In a circuit breaker's racking beam, closing the cubicle door pushes a sprung pin 7 mm inward, and the pin carries a fork clear of the racking screw. Measured back from the front of the beam, a box 35 mm deep with 3 mm walls and 8.2 mm holes, the fork lies from 11 to 19 mm and has an 8 mm bore; a spring of 8.6 mm bore and 10.6 mm outside stands from 3 to 20 mm in front, and the door meets the pin 32 mm in front. If someone forces the crank with 25 N m, about 2 kN reaches the pin crosswise at the fork; a neighbouring tube leaves 16 mm of radius round its axis, and 1,200 a year are wanted.

The pin joins three jobs on one axis: it takes the door's push, seats a spring and carries the fork. It is turned from C45 bar and blackened, 70 mm long.

- **Disc:** 24 mm across and 3 mm thick, it holds the spring and stays 4 mm clear of the tube. A stepped nose reaches 9 mm further, to the door.
- **Shank:** 8.03 mm from the disc to the fork's rear face, then 8 mm over a 1 mm taper. The thinner end slips through the fork from the front, and only the last stretch presses into its 8 mm bore.
- **Groove:** a clip behind the beam stops the pin against the spring.

The beam's two walls support the shank 32 mm apart. A forced crank bends it with 2,000 × 13.5 × 18.5 / 32 = 15,600 N mm, or 310 MPa on 50 mm³. That is close to the yield of C45, so the lock has to be tested at 25 N m.

The model, in OpenSCAD:

```openscad
// Door pin. Along z from its disc toward the front; the cubicle's door pushes it in. The fork is pressed on over a short taper.
// z = 0 is the disc's rear face, 20 mm in front of the beam. DOOR_DISC_Y (that face) and FORK_Y (the fork's front face) count from the beam's back, negative toward the front.

$fn = 96;

DOOR_DISC_Y = -55;
FORK_Y = -24;
FORK_T = 8;

// DIN 6799 clip for a shaft of 8
groove = 6;
clip = 0.7;  // thickness

back = DOOR_DISC_Y;
seat = DOOR_DISC_Y - FORK_Y - FORK_T;

// The half of the turned piece, as corners [radius, z]
shank = [
    [0, back - 3],
    [4, back - 3],
    [4, back - clip - 0.05],
    [groove / 2, back - clip - 0.05],
    [groove / 2, back],
    [4, back],
    [4, seat - 1],
    [4.015, seat],
    [4.015, 0]
];
head = [[12, 0], [12, 3], [6.5, 3], [6.5, 6], [4, 6], [4, 12], [0, 12]];

module pin() {
    rotate_extrude()
        polygon(concat(shank, head));
}

pin();
```
